This piece joins a robot joint's turning output to the neighbouring link. We need 100 a year. Measure from the face that bears on the output bearing's inner race, toward the link.

- Race: bore 45 mm, land out to 53 mm. Behind the face, 2.3 mm of its bore is free.
- A lip seal runs on 50 mm diameter, from 0.2 to 5 mm. The ring that holds it stands still, reaches out to 86 mm diameter and ends at 5.2 mm.
- Link sleeve: bore 83 mm, from 6.5 mm to a shoulder at 15.5 mm. Eight radial M3 × 8 countersunk screws at 11 mm, first at 22.5°, through its 2.5 mm wall. A 3 mm key slot at 0°, from 6.5 to 13 mm.
- Eight M4 × 30 screws, 25 mm circle, first at 22.5°, pull at 4 kN each into a nut plate; their tips end 20.3 mm behind the face.
- A 3 mm dowel at 45° on that circle ends 0.5 mm past the face.
- A 13 mm wire bush passes the centre.

Peak torque is 56 N m, speed 30 rpm.

Torque should pass by friction, with the dowel only clocking. On the race's contact, mean radius 23.7 mm, the screws hold 8 × 4,000 × 0.15 × 0.0237 = 114 N m, twice the peak.

I turn it from a 7075-T6 slug, strong enough for the small radial threads. A 44.99 mm pilot, 2 mm long, centres it in the race and stays 0.3 mm short of what lies behind, so the screws close on the race. The 50 mm collar carries the seal. The lip runs at only 0.08 m/s, but its wear on aluminium is to be tested.

The 82.96 mm spigot stops on the sleeve's shoulder. A 33.5 mm well sinks the screw heads inside it, 9.7 mm from the race face. The dowel gets a slot 3.02 mm wide that points at the centre, so it cannot fight the pilot. A reamed radial hole takes the key, with eight blind M3 threads round the same spigot.

CAD program (CadQuery, mm):

```python
"""Large output flange."""

import cadquery as cq

SLIP = 0.04  # off the shaft, for pilots, bonded seats and slides
PILOT = 0.01  # off the shaft, for the seats that centre a gear's parts
PRESS = 0.02  # a dowel reamer is so much under its pin
INDEX_PLAY, SLOT_PLAY = 0.02, 0.5  # a locating pin's hole is so much over it; the pin that only clocks has a slot, with so much room toward each end
LEAD = 0.5  # lead-in chamfer
EDGE = 0.3  # broken edge
PITCH = {2: 0.4, 2.5: 0.45, 3: 0.5, 4: 0.7, 5: 0.8, 6: 1, 8: 1.25}
CLEAR = {2: 2.4, 2.5: 2.9, 3: 3.4, 4: 4.5, 5: 5.5, 6: 6.6, 8: 9}
HEAD = {2: 3.8, 2.5: 4.5, 3: 5.5, 4: 7, 5: 8.5, 6: 10, 8: 13}  # ISO 4762
DRILL_POINT = 0.3  # height of a 118 degree point, times the drill
SEAM_GAP = 1  # between a housing and the sleeve that turns against it; the band takes up what the slide ring leaves
SLEEVE_WALL = 2.5
BAND_THICK = 1
SEAM_KEY, KEY_OUT = (3, 6), 2  # a dowel stands so far out of each spigot, and clocks it in the sleeve's slot
SCREW_SINK = 0.2  # seam screws lie this far under the sleeve's face
RACE_PILOT = 2
HUB_PIN = 3
HUB_DOWEL_OUT = 2.5

d = 90  # housing
sleeve = 9  # length of a seam's sleeve and band
seam_screw = (3, 8, 8)  # thread, length, count
roller = (45, 70, 10)  # crossed-roller bearing: bore, outside, width
seal = (50, 62, 5)  # lip seal: shaft, outside, width
cup = (52, 29, 32, 3)  # flexspline: outside, length, boss, thickness of the boss
cup_screw = (4, 30, 8, 25)
tube = (13, 10.5)  # output shaft: outside, bore

spigot_d = d - 2 * BAND_THICK - 2 * SLEEVE_WALL
z_flange = -SEAM_GAP - sleeve
z_race = seal[2] + 0.5
z_cup = z_race + roller[2] + 2.5
z_nut = z_cup + cup[3] + cup_screw[0] + 1
z_heads = z_nut - 0.2 - cup_screw[1]


def cutter(*steps):
    """A hole down from z = 0, through its steps (diameter, depth)."""
    last, bottom = steps[-1]
    points = [(0, 0.5), (steps[0][0] / 2, 0.5)]
    points += [(d / 2, -depth) for d, depth in steps]
    points.append((0, -bottom - DRILL_POINT * last))
    return cq.Workplane("XZ").polyline(points).close().revolve(360, (0, 0, 0), (0, 1, 0))


def reamed(d, depth):
    """A blind seat for a pin, with the drill's run-on under it."""
    core = round(d - 0.2, 1)
    return cutter((d, depth + 0.5), (core, depth + 0.5), (core, depth + 1.5))


def pin_slot(d, depth, lead=LEAD):
    """The seat of a pin that only clocks: a slot along x, which takes up errors of pitch and growth with heat."""
    length, corner = d + 2 * SLOT_PLAY, 0.45 * d
    slot = (
        cq.Workplane("XY", origin=(0, 0, -depth - 0.5))
        .rect(length, d)
        .extrude(depth + 0.5)
        .edges("|Z")
        .fillet(corner)
    )
    mouth = (
        cq.Workplane("XY", origin=(0, 0, -lead))
        .rect(length + 2 * lead, d + 2 * lead)
        .extrude(2 * lead)
        .edges("|Z")
        .fillet(corner + lead)
        .faces("<Z")
        .chamfer(lead)
    )
    return slot.union(mouth)


def tapped(thread, grip):
    """A blind thread for a screw that enters by grip; tap and drill each run on by 1.6 pitches."""
    pitch = PITCH[thread]
    depth = grip + 1.6 * pitch
    return cutter((thread, depth), (thread - pitch, depth), (thread - pitch, depth + 1.6 * pitch))


def radial(tool, angle, radius, z):
    return (
        tool.rotate((0, 0, 0), (0, 1, 0), 90)
        .translate((radius, 0, z))
        .rotate((0, 0, 0), (0, 0, 1), angle)
    )


def make_output_flange():
    """z = 0 lies 5.5 mm from the race face, toward the link, and z points away from the link.
    The pilot centres the flange, and a dowel clocks it in a radial slot. The M4 screws clamp the inner race between the flange and the hub behind it, which holds twice the peak torque by friction."""
    thread, _, count, circle = cup_screw
    seam_thread, seam_length, seam_count = seam_screw
    bore, well = tube[0] / 2, (circle + HEAD[thread] + 1.5) / 2
    spigot, shaft, seat = (spigot_d - SLIP) / 2, seal[0] / 2, (roller[0] - PILOT) / 2
    end = z_race + RACE_PILOT
    z_seam = -SEAM_GAP - sleeve / 2

    flange = (
        cq.Workplane("XZ")
        .polyline([
            (bore + LEAD, z_heads),
            (well, z_heads),
            (well, z_flange + EDGE),
            (well + EDGE, z_flange),
            (spigot - LEAD, z_flange),
            (spigot, z_flange + LEAD),
            (spigot, -0.2),
            (shaft, -0.2),
            (shaft, z_race - LEAD),
            (shaft - LEAD, z_race),
            (seat, z_race),
            (seat, end - EDGE),
            (seat - EDGE, end),
            (bore + LEAD, end),
            (bore, end - LEAD),
            (bore, z_heads + LEAD),
        ])
        .close()
        .revolve(360, (0, 0, 0), (0, 1, 0))
        .faces(">Z")
        .workplane(origin=(0, 0, end))
        .polarArray(circle / 2, 180 / count, 360, count)
        .hole(CLEAR[thread])
    )

    # The one dowel that clocks the output flange, in the next gap between the screws.
    hub_slot = pin_slot(HUB_PIN + INDEX_PLAY, HUB_DOWEL_OUT, EDGE)
    flange = flange.cut(
        hub_slot.translate((circle / 2, 0, end)).rotate((0, 0, 0), (0, 0, 1), 360 / count)
    )

    # The radial screws of a seam.
    seam_hole = tapped(seam_thread, seam_length + SCREW_SINK - SLEEVE_WALL)
    for k in range(seam_count):
        flange = flange.cut(radial(seam_hole, (k + 0.5) * 360 / seam_count, spigot, z_seam))

    key_seat = reamed(SEAM_KEY[0] - PRESS, SEAM_KEY[1] - KEY_OUT)
    return flange.cut(radial(key_seat, 0, spigot_d / 2, z_seam))


result = make_output_flange()
```
